- Job: one member that forms the front leg and the top line of a wheelchair's side frame.
- Datum: the corner where the vertical front line meets the top line. The top line falls 5 degrees to the rear.
- Rear: meets a vertical 26 mm upright whose axis is 400 mm behind the datum.
- Front line: a lower rail meets it 162 mm down. A 36 mm caster socket lies against it from 74 to 216 mm down, its axis 29 mm away.
- Top line: seat hooks with 22 mm saddles at 75 and 330 mm; an armrest block on the outer side at 230 mm.
- Load: 760 N down on the armrest, 145 mm ahead of the block and 33.5 mm outboard; also 490 N from the seat.
- All neighbours are 6061 aluminium. No furnace takes the joined frame.
- Needed: 2 a year.

The neighbours are aluminium and the joints permanent, so I weld, and the rail is 6061 tube. The saddles fix 22 mm outside. The wall is the real choice, because the seams stay soft and I allow only 110 MPa there.

The armrest puts 760 x 0.145 = 110 N m into the rail at its block, besides the direct load. The rail shares that moment between its runs ahead of the block and behind it. I estimate about 100 MPa with a 4 mm wall, whose section modulus is 874 mm³. A 2 mm wall has 577 mm³ and would see about 150 MPa. The margin at 4 mm is thin and needs a load test.

One bend of 50 mm centreline radius turns the front leg into the top line, so no seam lies at that corner. It stretches the tube's outer side by 11/50 = 22%, which would crack 6061 in the T6 temper, so the rail is bent as T4 and aged to T6 by itself, before it is welded. The leg ends 186 mm below the datum, just past the lower rail and along most of the socket. A 26 mm hole saw notches the rear end to sit against the upright.

The part in CadQuery (millimetres):

```python
"""Upper rail, drawn from the side: x runs to the rear, y up, and the datum corner lies at (-440, 426)."""

from math import cos, radians, sin, tan
import cadquery as cq


def sind(a): return sin(radians(a))


def cosd(a): return cos(radians(a))


def polar(r, a, centre=(0, 0)): return (centre[0] + r * cosd(a), centre[1] + r * sind(a))


TUBE = 22
FRONT_Y = -440
REAR_Y = -40
FRONT_FOOT, RAIL_Z, RAIL_BEND, SEAT_TILT = 240, 426, 50, 5
UPPER_WALL = 4
UPPER_PATH = [(FRONT_Y, FRONT_FOOT), (FRONT_Y, RAIL_Z), polar(393, -SEAT_TILT, (FRONT_Y, RAIL_Z))]
UPRIGHT = 26

foot, corner, rear = UPPER_PATH
setback = RAIL_BEND / tan(radians(90 - SEAT_TILT) / 2)
path = (
    cq.Workplane("XY")
    .moveTo(*foot)
    .lineTo(corner[0], corner[1] - setback)
    .tangentArcPoint(polar(setback, -SEAT_TILT, corner), relative=False)
    .lineTo(*rear)
)

FACING = "XZ"  # sketches in (x, z), depth along -y

rail = (
    cq.Workplane(FACING, origin=(FRONT_Y, FRONT_FOOT, 0))
    .circle(TUBE / 2)
    .circle(TUBE / 2 - UPPER_WALL)
    .sweep(path)
)
upright = cq.Workplane(FACING).center(REAR_Y, 0).circle(UPRIGHT / 2).extrude(1500, both=True)

result = rail.cut(upright)
```
